Each finger of the gripper hangs on a driven crank and on your part, which keeps the finger parallel as it moves. Two fingers and two arms make four a year.

Your part joins two 10 mm pins, and their distance must equal the crank's, 80 mm. It swings between two plates that are 21 mm apart. The crank moves beside it in the same gap, always parallel. It is 22 mm wide, and the two centre lines come as near as 25.8 mm when the jaw is shut.

An object held at the fingertip, or a finger jammed as it opens, loads the part with up to 14 kN, in push or pull. Silt and seawater get everywhere, and nobody greases it.

With pins at both ends the load runs straight along the part, so it is a plain bar with round ends. I cut it from 20 mm titanium grade 2 plate, which leaves 0.5 mm on each side between the plates, and drill the two holes 80 mm apart at 10.1 mm.

The crank limits the width. At 22 mm the gap between them is 25.8 − 22 = 3.8 mm at its narrowest, enough for silt to pass.

Beside a hole, 238 mm² is left, and 14 kN gives 59 MPa there. The pin presses its hole with 70 MPa. Both are far below the 275 MPa yield, so I use no harder steel here, and the bare titanium does not rust. It has no bushes, so the holes will wear and want checking for play.

The model, in CadQuery:

```python
"""Jaw link."""

import cadquery as cq

JAW_LINK = 80
JAW_PIN = 10

result = (
    cq.Workplane("XY")
    .center(JAW_LINK / 2, 0)
    .slot2D(JAW_LINK + 2 * 11, 2 * 11)
    .extrude(20)
    .faces(">Z")
    .workplane(origin=(JAW_LINK / 2, 0, 20))
    .pushPoints([(-JAW_LINK / 2, 0), (JAW_LINK / 2, 0)])
    .hole(JAW_PIN + 0.1)
)
```
